- Closes the belt space on one side of a robot's wrist.
- Datum: the wrist's flat sealing face; x runs back from the tilt axis, z up, heights outward.
- Face outline: x = −55 to 216; 110 mm high as far as x = 122, then narrowing to 88 mm.
- Eight M4 threads at (−39, ±39), (54, ±49), (118, ±49) and (192, ±40.5). A gasket takes 0.85 mm.
- Moving parts inside: a 20 mm hub at x = 0, up to 11 mm proud; a 32 mm pulley at x = 131, up to 22 mm proud at its rear edge. It shifts 2 mm either way when the belt is tensioned.
- It works closest to the job: coolant, chips, knocks against fixtures. Nothing may snag.
- Mass here loads every joint behind it.
- Make 500 a year.

The tallest thing inside is the rear pulley, so the cover is a shallow shell crowned highest near it. Along its middle it rises from about 10 mm at the front to 29 mm at x = 115, and falls to about 13 mm at the back. That keeps the front of the wrist slim.

It is sand-cast in A356, light enough for the wrist and tougher than thin sheet against knocks. The wall is 4.5 mm. The rim is faced flat for the gasket, and the piece is tumbled and painted.

The outline follows the sealing face, and the sides lean in by 4° so the pattern draws. All eight screws sit in niches open to the edge, with 4 mm of metal under each head. They are low-head M4 screws (DIN 7984, head 2.8 mm high, 2.5 mm key), which end level with the surface or below it. Ordinary M4 cap heads are 4 mm high: the one at the lower front would stand up to about 1.3 mm out of the surface, and the two at the rear about 0.9 mm, where a hose can catch.

A flat facet at the upper rear and a crease along the lower side shape the outside.

CAD program (CadQuery, mm):

```python
"""Near cover. Its sealing face lies on z = 0; x runs back from the tilt axis, y is up (the brief's z), and z is the height outward."""

import math
import cadquery as cq

STOCK = 3  # on cast faces that are machined
DRAFT = 1.5
CLEARANCE = {3: 3.4, 4: 4.5, 5: 5.5, 6: 6.6, 8: 9, 10: 11}
COVER_WALL = 4.5
COVER_SEAT = 4  # under the screws' heads: low ones, DIN 7984, as ordinary ones would stand out of the skin
NICHE = 10
FORK_NOSE, FORK_H, FORK_NOSE_R, FORK_KNEE, FORK_BACK, FORK_BACK_H = -55, 55, 38, 122, 216, 44
CROWN = [(-60, 4, 9), (-15, 6, 17), (45, 9, 25), (115, 8, 29), (170, 4, 25), (222, -1, 11)]  # the cover over its face: x, at its edges, in its middle
FACET, CREASE = ((150, 22, 21.5), (0.08, 0.5, 1)), (-24, 2)  # point and normal of the one above; rough y of the crease below, and how far its edge drops
COVER_SCREWS = [(x, side * z) for x, z in ((-39, 39), (54, 49), (118, 49), (192, 40.5)) for side in (1, -1)]
HEIGHT = 28


def rounded(points, radii):
    """A polygon with a radius at each corner."""
    outline = cq.Sketch().polygon([*points, points[0]])
    for point, radius in zip(points, radii):
        if radius:
            outline = outline.reset().vertices(cq.selectors.NearestToPointSelector((*point, 0))).fillet(radius)
    return outline.reset()


def mirrored(points):
    return [*points, *[(u, -v) for u, v in points[::-1] if v]]


def fork_outline(inset=0):
    """The cheeks and their covers, from the side."""
    points = mirrored([
        (FORK_NOSE - 0.6 + inset, 0),
        (FORK_NOSE + 1.2 + inset, inset - FORK_H),
        (FORK_KNEE, inset - FORK_H),
        (FORK_BACK - 1 - inset, inset - FORK_BACK_H),
        (FORK_BACK + 0.6 - inset, 0),
    ])
    radii = [0, FORK_NOSE_R - inset, 300, 18 - inset, 0]
    return rounded(points, radii + radii[3:0:-1])


def wrist_shell(inset):
    """The cover, outside or inside: crowned along and across, with a facet above at the back, and a flat band below a crease."""
    sections, reach = [], FORK_H + 2
    start = 0.5 + CREASE[0] / (2 * reach)
    for x, edge, top in CROWN:
        edge, top = edge - 1.3 * inset, top - inset
        arc = cq.Edge.makeThreePointArc(cq.Vector(x, -reach, edge), cq.Vector(x, 0, top), cq.Vector(x, reach, edge))
        crease, middle = arc.positionAt(start), arc.positionAt((start + 1) / 2)
        section = (
            cq.Workplane("YZ", origin=(x, 0, 0))
            .moveTo(crease.y, crease.z)
            .threePointArc((middle.y, middle.z), (reach, edge))
            .lineTo(reach, -20)
            .lineTo(-reach, -20)
            .lineTo(-reach, edge - CREASE[1])
            .close()
        )
        sections.append(section.val())
    crown = cq.Workplane(obj=cq.Solid.makeLoft(sections))

    above_facet = (
        cq.Workplane(cq.Plane(origin=FACET[0], normal=FACET[1]))
        .workplane(offset=-inset)
        .rect(600, 600)
        .extrude(100)
    )
    return (
        cq.Workplane("XY", origin=(0, 0, -STOCK - bool(inset)))
        .placeSketch(fork_outline(inset - 0.2))
        .extrude(38, taper=4)
        .intersect(crown)
        .cut(above_facet)
    )


# The skin with its niches, and the room inside it
skin = wrist_shell(0)
room = wrist_shell(COVER_WALL)
boss = cq.Solid.makeCone(NICHE / 2 + 3.5, NICHE / 2 + 4.5 + HEIGHT / 25, HEIGHT + STOCK, pnt=cq.Vector(0, 0, -STOCK))
niche = (
    cq.Workplane("XY", origin=(NICHE, 0, COVER_SEAT + 1))
    .slot2D(3 * NICHE, NICHE)
    .extrude(HEIGHT, taper=-DRAFT)
    .val()
)
for x, y in COVER_SCREWS:  # each niche opens outward
    place = cq.Location(cq.Vector(x, y, 0), cq.Vector(0, 0, 1), math.copysign(135 if x < 0 else 90, y))
    room = room.cut(cq.Workplane(obj=boss.moved(place)))
    skin = skin.cut(cq.Workplane(obj=niche.moved(place)))

# The sealing face and the screws' holes are machined
stock = cq.Workplane("XY").rect(600, 300).extrude(-(STOCK + 1))
cover = (
    skin.cut(room)
    .cut(stock)
    .copyWorkplane(cq.Workplane("XY", origin=(0, 0, COVER_SEAT + 1)))
    .pushPoints(COVER_SCREWS)
    .cboreHole(CLEARANCE[4], 8, 1)
)

result = cover
```
